The hollow boss of a robot tool changer, 26.95 mm across, has three radial tool holes left over from machining, and each must be closed for good against dirt. A hole is 8.6 mm wide from the outside down to a shoulder 9 mm from the boss's axis, and 8.1 mm wide below that; a sliding stem of 15.95 mm diameter runs inside and must not be touched. Tools with a 27 mm bore slide over the boss many times a day, sometimes crooked, so nothing may stand above its round surface. There is no air pressure behind it, but oil mist all round, and the yearly need is 6,000.

A flat plug would not do. If it were level with the boss in the middle, its edge would stand about 0.7 mm proud, because the boss curves away. Matching that curve would mean turning each plug to the right angle before pressing. A dome of R7 stays under the surface all round, whichever way the plug is turned.

The crown is 4.4 mm above the seat, so it lies 13.4 mm from the axis, just inside the boss's 13.47 mm. The flat inner end stops on the shoulder, 1 mm clear of the stem, so the press stroke needs no measuring.

The diameter is 8.63 mm, 0.03 mm over the hole, with a 12° lead-in 0.5 mm long to start it straight. A cupped punch presses on the dome.

It is turned from 420 stainless, hardened and ground, with the dome polished, since tools rub past it.

The part in FreeCAD (millimetres):

```python
"""Domed plug. A cupped punch presses it home, until z = 0 lies on the shoulder of its seat."""

from math import radians, tan
import FreeCAD as App
import Part
from FreeCAD import Vector

LEAD_IN = 0.5
PRESS_LEAD_ANGLE = 12
DOME_SEAT_D = 8.6  # the hole, from the outside down to its shoulder
DOME_R = 7
DOME_L = 4.4
DOME_PRESS = 0.03


def slope(angle):
    return tan(radians(angle))


r = (DOME_SEAT_D + DOME_PRESS) / 2
lead = Part.makeCone(r - LEAD_IN * slope(PRESS_LEAD_ANGLE), r, LEAD_IN)
body = Part.makeCylinder(r, DOME_L, Vector(0, 0, LEAD_IN))  # stands above the dome, which trims it
dome = Part.makeSphere(DOME_R, Vector(0, 0, DOME_L - DOME_R))
plug = lead.fuse(body).common(dome).removeSplitter()

result = plug
Part.show(result)
```
